A link is needed between a servo and an aileron under each wing of a model glider, 24,000 a year. At the servo it turns in a 1.5 mm hole through an arm 1.5 mm thick. At the other end a nylon fork, 26 mm long, has an M1.6 thread and a cross pin 39.4 mm from the servo's hole at neutral. The fork's threaded bore begins 23 mm from that pin and ends 11 mm from it. The neutral position must be adjustable by a few millimetres. The stalled servo pushes or pulls with 12.3 N. The link is exposed to wet grass.

One piece of 1.4 mm stainless wire does it. A Z-bend holds the rod in the servo's arm without any clip: the wire passes through the hole, steps over by 4.6 mm, and a 5 mm tail on the far side keeps it in. With bends of 1.4 mm radius, 1.8 mm of the step stays straight, enough for the 1.5 mm arm.

The long leg is 24.4 mm and its last 12 mm carry M1.6. The 1.4 mm wire is close to that thread's pitch diameter, so the thread can be rolled. At neutral the tip stands 15 mm from the fork's pin, with 8 mm of thread engaged and room to screw in further.

The leg runs 2.3 mm beside the middle of the arm, so the servo's force bends the wire: 12.3 x 2.3 / 0.27 = 105 MPa at the bend. The moment fades toward the fork's pin, but the thread's core is only 1.17 mm thick. Where the thread starts, 27 mm from the pin, it takes 12.3 x 2.3 x 27 / 39.4 / 0.158 = 123 MPa, about 0.6 of the yield of even soft 304.

The model, in build123d:

```python
"""Aileron rod."""

import math
from build123d import *

TAILPLANE_Z = 62
TAIL_SERVO_Y, TAIL_SERVO_Z, TAIL_SERVO_X = {1: 906, -1: 876}, 40, 14  # the output shafts, and the flats under their frames
AILERON = ((251, 473, 119), (648, 473, 127.3))  # the ends of its hinge line
AILERON_DROOP, AILERON_HORN_X, WING_SERVO = 6, 333, (432, 119.8)  # the section's slope; the servo shaft's y and z
ELEVATOR_Y = 1017
RUDDER = ((1026, 63), (1084, 240))  # its hinge line, as y, z
RUDDER_HORN_Z, RUDDER_HORN_TURN = 44, 13
HORN_HOLES = (16.5, 21, 25.5, 30)
HORN_HOLE = HORN_HOLES[1]  # the one that the clevises take
FLANGE = (37, 19, 1.2)
ARM_Z = 14.25
ARM_HOLES = (8, 10.5, 13)
ROD_D, ROD_BEND, ROD_STEP, ROD_TAIL, ROD_THREAD, ROD_SHORT = 1.4, 1.4, 4.6, 5, (1.6, 12), 15  # Z-bend; M1.6; from the rod's tip to the clevis pin


def cone(start, end, r0, r1):
    start, end = Vector(start), Vector(end)
    plane, length = Plane(start, z_dir=end - start), (end - start).length
    return Solid.make_cylinder(r0, length, plane) if r0 == r1 else Solid.make_cone(r0, r1, length, plane)


def frame(origin, x, y):
    return Plane(origin, x_dir=x, z_dir=Vector(x).cross(Vector(y)))


def mirrored(plane, keep="xy"):
    """The port side's plane on the starboard side: two of its axes are mirrored, the third completes them."""
    o, x, y, z = (Vector(-v.X, v.Y, v.Z) for v in (plane.origin, plane.x_dir, plane.y_dir, plane.z_dir))
    return Plane(o, x_dir=-x if keep == "yz" else x, z_dir=-z if keep == "xy" else z)


def moved(plane, x=0.0, y=0.0, z=0.0):
    return Plane(plane.location * Pos(x, y, z))


def spot(plane, x=0.0, y=0.0, z=0.0):
    return plane.from_local_coords((x, y, z))


along = (Vector(AILERON[1]) - Vector(AILERON[0])).normalized()
HINGE = {"port aileron": frame(AILERON[0], along, (0, math.cos(math.radians(AILERON_DROOP)), -math.sin(math.radians(AILERON_DROOP)))),
         "elevator": Plane((0, ELEVATOR_Y, TAILPLANE_Z), x_dir=(1, 0, 0), z_dir=(0, 0, 1)),
         "rudder": Plane((0, *RUDDER[0]), x_dir=Vector(0, *RUDDER[1]) - Vector(0, *RUDDER[0]), z_dir=(-1, 0, 0))}
HINGE["starboard aileron"] = mirrored(HINGE["port aileron"], "yz")
SURFACES = ("port aileron", "starboard aileron", "elevator", "rudder")
ROD_Z = ARM_Z + ROD_STEP / 2  # a rod's line, above its servo's lugs
LUG_X = TAIL_SERVO_X + FLANGE[2]
HORN = {"port aileron": moved(HINGE["port aileron"], (AILERON_HORN_X - AILERON[0][0]) / along.X),
        "elevator": moved(HINGE["elevator"], -LUG_X - ROD_Z),
        "rudder": Plane(HINGE["rudder"].location * Pos((RUDDER_HORN_Z - RUDDER[0][1]) / HINGE["rudder"].x_dir.Z, 0, 0) * Rot(0, 0, -RUDDER_HORN_TURN))}
HORN["starboard aileron"] = mirrored(HORN["port aileron"], "yz")
shaft = Vector(AILERON_HORN_X, *WING_SERVO)
shaft -= along * ((shaft - HORN["port aileron"].origin).dot(along) + ROD_Z)
SERVO = {"port aileron": Plane(shaft, x_dir=(0, -1, 0), z_dir=along),
         "elevator": Plane((-LUG_X, TAIL_SERVO_Y[-1], TAIL_SERVO_Z), x_dir=(0, -1, 0), z_dir=(-1, 0, 0)),
         "rudder": Plane((LUG_X, TAIL_SERVO_Y[1], TAIL_SERVO_Z), x_dir=(0, -1, 0), z_dir=(1, 0, 0))}
SERVO["starboard aileron"] = mirrored(SERVO["port aileron"], "xz")
ARM = {name: Plane(p.origin, x_dir=p.y_dir * math.copysign(1, p.y_dir.Z * (-1 if "aileron" in name else 1)), z_dir=p.z_dir) for name, p in SERVO.items()}
PIN = {name: spot(HORN[name], z=-HORN_HOLE) for name in SURFACES}
ROD, CLEVIS, ROD_L, ROD_SPLAY = {}, {}, {}, {}
for name in SURFACES:  # a rod's origin is its eye in the servo arm, y runs outward along the Z-bend, square to the arm; its long leg is splayed toward the horn
    eye, out = spot(ARM[name], ARM_HOLES[-1], 0, ARM_Z), ARM[name].z_dir
    reach = PIN[name] - eye - out * (ROD_STEP / 2)
    way, pin_way = reach.normalized(), HORN[name].x_dir
    ROD[name], ROD_L[name] = frame(eye, way - out * way.dot(out), out), round(reach.length - ROD_SHORT, 1)
    ROD_SPLAY[name] = round(math.degrees(math.asin(-way.dot(out))), 2)
    CLEVIS[name] = frame(PIN[name], pin_way - way * pin_way.dot(way), way)


def wire_form(corners, radius, d):
    with BuildPart() as wire:
        with BuildLine() as path:
            FilletPolyline(*corners, radius=radius)
        with BuildSketch(Plane(path.line @ 0, z_dir=path.line % 0)):
            Circle(d / 2)
        sweep()
    return wire.part


def on_leg(name, reach):
    """A point on a rod's long leg, from its second bend."""
    return Vector(0, ROD_STEP / 2, 0) + Vector(reach, 0, 0).rotate(Axis.Z, -ROD_SPLAY[name])


name = "port aileron"

half, (d, threaded) = ROD_STEP / 2, ROD_THREAD
shoulder, tip = on_leg(name, ROD_L[name] - threaded), on_leg(name, ROD_L[name])
wire = wire_form([(-ROD_TAIL, -half), (0, -half), (0, half), shoulder], ROD_BEND, ROD_D)
with BuildPart() as rod:
    add(wire)
    add(cone(shoulder, tip, d / 2, d / 2))

result = rod.part
```
